- Main beam of the centre section of a 4 m aircraft's wing. It also takes the spars of the two outer panels, which are pulled out for transport.
- Datum: the aircraft's centreline. The centre wing ends 687.5 mm to either side.
- Outer spars: square tube, 30 mm outside, sliding 240 mm into each end and not allowed to turn.
- Nylon blocks bonded round it at ±80 mm (pod) and ±640 mm (booms) pass on the loads of pod and booms.
- Room: the wing is about 55 mm deep inside at this place.
- Bending: 230 N m at the pod in a 2.5 g pull-up; 140 N m in a full-thrust climb on the lift rotors.
- Dry, 0 to 50 °C.
- 40 a year.

The outer spars decide the form: a square tube that a 30 mm square tube slides into. Drawn 7075-T6 tube of 32 mm with a 0.9 mm wall has 30.2 mm inside, so the fit is 0.1 mm a side with nothing machined. The square also stops the panels from turning. Sawing to 1,375 mm and deburring the ends is the only work, and no hole weakens the tube. A burr left inside a mouth would jam or score the outer spar.

With sharp corners its section modulus would be (32⁴ - 30.2⁴) / (6 x 32) = 1,130 mm³; the round ones take off 3%, which leaves 1,090 mm³. At 230 N m the stress is 211 MPa, against a yield of about 500. The thin wall matters more: its flat part, 28 mm wide, would buckle at about 270 MPa, which leaves a factor of 1.3. A deeper tube would fit the wing but not the outer spars. The outer corners have a radius of 2 mm.

The model, in FreeCAD:

```python
"""Centre spar."""

import FreeCAD as App
import Part
from FreeCAD import Vector

SEAM = 0.5  # gap between pieces that come apart
PANEL_X = 688
BIG_TUBE = (32, 0.9, 2)  # side, wall, corner
CENTRE_END = PANEL_X - SEAM

size, wall, corner = BIG_TUBE
start, end = -CENTRE_END, CENTRE_END


def rounded_bar(side, radius):
    """A square bar along X with rounded long edges."""
    bar = Part.makeBox(end - start, side, side, Vector(start, -side / 2, -side / 2))
    long_edges = [e for e in bar.Edges if e.BoundBox.XLength > 1]
    return bar.makeFillet(radius, long_edges)


tube = rounded_bar(size, corner).cut(rounded_bar(size - 2 * wall, corner - wall))

result = tube
Part.show(result)
```
